A power shelf's rear compartment is fitted out from below, then closed by this part underneath, behind and towards the module bays.

Datum: middle of the rear lower edge; x rearwards, y left seen from the front, z up; mm.

- Floor rib: rear face x −66.49, top z 6, with 10 mm wide tabs to 5 mm above each screw; M3 screws from the front at (y, z) (±207, 11), (−11.3, 16), (93.1, 16).
- Side walls: inner faces y ±217.79; M3 at x −6.3, z 6.5.
- Bays centred on y −63.5, 40.9, 145.3, each blowing 4 to 6 l/s rearwards; no 12 mm finger may follow. Connectors start at z 26; beyond y 197.5 a card passes above z 17.
- Rear: closed from y −43 to 99.7, up to z 43.4; M3 at y 72, z 35.5.
- Separate panel beyond y 100, inner face x −1.21: M3 at (107, 8), (208, 7); 37 circle free at (190, 20).
- Open behind x −17 from y −143 to −43; screws from below at x −22.5, y −131 and −82.
- 2,000 a year.

One 1.21 mm steel sheet, turret punched, folded and nickel plated, makes floor, bulkhead and rear wall. A single piece saves joints between them, and it unscrews for access.

The bulkhead stands 25.5 mm high, 0.5 mm under the connectors, and drops to 16 mm where the card passes. Each bay gets eight windows of 9 × 16 mm. They are too narrow for the finger, and their 1,152 mm² pass 6 l/s at 5.2 m/s. The rear wall has 108 vents, 5 mm square.

Low side flanges stand inside the walls and rise to 12 mm at the rear corners, where 4.2 mm holes take clinch nuts. The four rib screws and the two for the separate panel go into tapped collars, as nobody can hold a nut there. The panel's tab at y 208 is cut back for the 37 mm circle. The two holes in the floor are countersunk, so the underside stays flat.

The model, in CadQuery:

```python
"""Bottom cover."""

import math

import cadquery as cq

T, R = 1.21, 0.8  # 18 gauge sheet, inside bend radius
B = T + R  # from a bend's outer corner to the flat
H, HALF = 43.4, 219
INNER = HALF - T
SEAM = -68.5
RELIEF = 1.5
NOTCH_X, NOTCH_Y = -16, (-144, -44)
RIB, BULKHEAD = 6, 25.5  # the floor's rear edge is turned up and screwed to the bottom cover's bulkhead
WINDOW, WINDOW_PITCH, WINDOWS = (9, 16), 12, 8  # in the bulkhead: they pass the air, but no finger
TAB_W = 10
REAR_JOINT = 100  # between the rear wall and the mains cover
VENT, VENT_PITCH, VENT_Z, VENT_ROWS = 5, 6.25, 7.6, 5
KNOCKOUT_AT = (190, 20)
LOCKNUT_ROOM = 37  # the mains cover's tabs are cut back for the conduit's locknut
CLEAR, SINK, SINK_HOLE = 3.8, 5.4, 3.6
COLLAR_H = 1.2  # with the sheet, the height of an M3 nut
CORNER_SCREW = (-6.3, 6.5)
WALL_SCREW, MAINS_SCREWS = (72, 35.5), [(173, 35.5), (107, 8), (208, 7)]
PITCH = 104.4
BAYS = [-63.5 + k * PITCH for k in range(3)]
GUIDES = [y + PITCH / 2 for y in BAYS]
RIB_SCREWS = [(-207, 11), (GUIDES[0], 16), (GUIDES[1], 16), (207, 11)]  # a driver reaches the middle two over the guides
HOUSING_SCREWS = [(-22.5, -131), (-22.5, -82)]
CARD_TONGUE = (-58, 17, 35)
X, Y, Z = cq.Vector(1, 0, 0), cq.Vector(0, 1, 0), cq.Vector(0, 0, 1)


def block(x0, x1, y0, y1, z0, z1):
    return cq.Workplane(origin=(x0, y0, z0)).box(x1 - x0, y1 - y0, z1 - z0, centered=False)


def rods(points, way, d, length=T):
    return cq.Workplane().newObject(
        [cq.Solid.makeCylinder(d / 2, length, cq.Vector(*p), way) for p in points]
    )


def collars(body, points, way, d=3):
    """Tapped collars, drawn from the sheet's outer face at the points."""
    return body.union(rods(points, way, d + T, T + COLLAR_H)).cut(rods(points, way, d, T + COLLAR_H))


def sinks(body, points, way):
    cones = [
        cq.Solid.makeCone(SINK / 2, SINK_HOLE / 2, (SINK - SINK_HOLE) / 2, cq.Vector(*p), way)
        for p in points
    ]
    return body.cut(rods(points, way, SINK_HOLE)).cut(cq.Workplane().newObject(cones))


def bend(start, end, a, b):
    """The round between two sheet faces that leave the outer corner start-end in the directions a and b."""
    start, end = cq.Vector(*start), cq.Vector(*end)
    normal = a.cross(b)
    mid = math.sqrt(0.5)
    return (
        cq.Workplane(cq.Plane(start + (a + b) * B, -a, normal))
        .moveTo(R, 0)
        .lineTo(B, 0)
        .threePointArc((B * mid, B * mid), (0, B))
        .lineTo(0, R)
        .threePointArc((R * mid, R * mid), (R, 0))
        .close()
        .extrude((end - start).dot(normal))
    )


def vents(first, columns, screws):
    field = [(first + i * VENT_PITCH, VENT_Z + j * VENT_PITCH) for i in range(columns) for j in range(VENT_ROWS)]
    return [(y, z) for y, z in field if all(max(abs(y - a), abs(z - b)) > 7 for a, b in screws)]


front, wall_y = SEAM + 2 * B, (NOTCH_Y[1] + 1, REAR_JOINT - 0.3)
cover = (
    cq.Workplane("XY")
    .polyline([
        (front, B - INNER),
        (0, B - INNER),
        (0, NOTCH_Y[0] + 1),
        (NOTCH_X - 1, NOTCH_Y[0] + 1),
        (NOTCH_X - 1, wall_y[0]),
        (-B, wall_y[0]),
        (-B, wall_y[1]),
        (-T - B, wall_y[1]),
        (-T - B, INNER - B),
        (front, INNER - B),
    ])
    .close()
    .extrude(T)
)

for side in (-1, 1):
    y, inward, end = side * INNER, Y * -side, 0 if side < 0 else -T - B
    flange = (
        cq.Workplane("XZ", origin=(0, y, 0))
        .polyline([(front, B), (end, B), (end, 12), (-14, 12), (-14, 6), (front, 6)])
        .close()
        .extrude(side * T)
    )
    if side > 0:
        flange = flange.union(block(end, -T - 0.3, y - T, y, B + RELIEF, 12))
    cover = (
        cover.union(bend((front, y, 0), (end, y, 0), inward, Z))
        .union(flange)
        .cut(rods([(CORNER_SCREW[0], y, CORNER_SCREW[1])], inward, 4.2))
    )

windows = [
    (y + (k - (WINDOWS - 1) / 2) * WINDOW_PITCH, RIB + WINDOW[1] / 2)
    for y in BAYS
    for k in range(WINDOWS)
]
bulkhead = (
    cq.Workplane("YZ", origin=(front - B, 0, 0))
    .polyline([
        (B - INNER, B),
        (INNER - B, B),
        (INNER - B, CARD_TONGUE[1] - 1),
        (GUIDES[-1], CARD_TONGUE[1] - 1),
        (GUIDES[-1], BULKHEAD),
        (B - INNER, BULKHEAD),
    ])
    .close()
    .pushPoints(windows)
    .rect(*WINDOW)
    .extrude(T)
)
cover = cover.union(bend((front - B, B - INNER, 0), (front - B, INNER - B, 0), X, Z)).union(bulkhead)
cover = collars(cover, [(front - B, *p) for p in RIB_SCREWS], X)

rear_wall = (
    cq.Workplane("YZ")
    .moveTo(sum(wall_y) / 2, (B + H) / 2)
    .rect(wall_y[1] - wall_y[0], H - B)
    .pushPoints(vents(wall_y[0] + 5.7, 22, [WALL_SCREW]))
    .rect(VENT, VENT)
    .extrude(-T)
)
cover = (
    cover.union(bend((0, wall_y[0], 0), (0, wall_y[1], 0), -X, Z))
    .union(rear_wall)
    .cut(rods([(0, *WALL_SCREW)], -X, CLEAR))
)

for y, z in MAINS_SCREWS[1:]:  # tabs for the mains cover
    cover = cover.union(bend((-T, y - TAB_W / 2, 0), (-T, y + TAB_W / 2, 0), -X, Z)).union(
        block(-2 * T, -T, y - TAB_W / 2, y + TAB_W / 2, B, z + TAB_W / 2)
    )
    cover = collars(cover, [(-T, y, z)], -X)
cover = cover.cut(rods([(-T, *KNOCKOUT_AT)], -X, LOCKNUT_ROOM))
cover = sinks(cover, HOUSING_SCREWS, Z)

result = cover
```
